A clockwork figure walks by pushing back on one foot while the other rolls ahead. This roller, one in each toe, does both: it rolls forward freely and must lock when pushed back. It may slip no more than 3 mm at the rim before it locks.

Measured from its axle: the table is 6.75 mm below, and the side cheeks stand 11.6 apart. The axle is 2 mm steel, knurled over the middle 9 mm, and turns with the roller. A loose steel flap, 0.5 thick and 11.2 wide, hangs from a pin 9.6 behind the axle and falls on the roller by its own weight to stop it.

The figure weighs about 2.3 N. The push is about 0.3 N in the walk, and 0.8 N at mid stride if the figure is held back at full wind. It must grip a smooth table and leave no marks. 40,000 a year.

Grip and a locking shape are wanted in one piece, so the roller is pressed in hard rubber, firm enough for teeth to hold a steel flap.

The axle height sets the diameter at 13.5 mm. Sixteen saw teeth round the rim are 2.65 mm apart, which keeps the slip under 3 mm. They are 0.8 mm deep: the flap drops behind the steep face and rides up the long one. The teeth run the full width of 11 mm, which leaves 0.3 mm to each cheek.

The bore is 1.9 mm for the 2 mm axle, and the rubber grips the knurl without glue.

Both ends are cored out, which leaves a hub, a 2 mm web in the middle and a rim about 1.5 mm thick under the teeth. Thinner sections cure evenly and save weight in the foot. The outside tapers by 0.6 degrees from the middle to each end, so it leaves the mould.

The model, in CadQuery:

```python
"""Toe roller."""

import math
import cadquery as cq

ROLLER_D, ROLLER_W, ROLLER_BORE, ROLLER_TEETH, ROLLER_TOOTH = 13.5, 11, 1.9, 16, 0.8


def polar(radius, degrees):
    return radius * math.cos(math.radians(degrees)), radius * math.sin(math.radians(degrees))


def saw_teeth(teeth, tip, root, land):
    """Ratchet teeth whose steep faces look clockwise, the first on +x."""
    points = [polar(r, 360 * (k + part) / teeth) for k in range(teeth) for r, part in ((root, 0), (tip, 0), (tip, land))]
    return cq.Workplane("XY").polyline(points).close()


groove = (
    cq.Workplane("XZ")
    .polyline([(2.3, 1), (4.3, 1), (4.4, ROLLER_W / 2), (2.2, ROLLER_W / 2)])
    .close()
    .revolve(360, (0, 0, 0), (0, 1, 0))
    .faces("<Z")
    .edges("%CIRCLE")
    .fillet(0.4)
)

wheel = (
    saw_teeth(ROLLER_TEETH, ROLLER_D / 2, ROLLER_D / 2 - ROLLER_TOOTH, 0.2)
    .extrude(ROLLER_W / 2, taper=0.6)
    .cut(groove)
    .mirror("XY", union=True)
    .cut(cq.Workplane("XY").cylinder(ROLLER_W, ROLLER_BORE / 2))
)

result = wheel
```
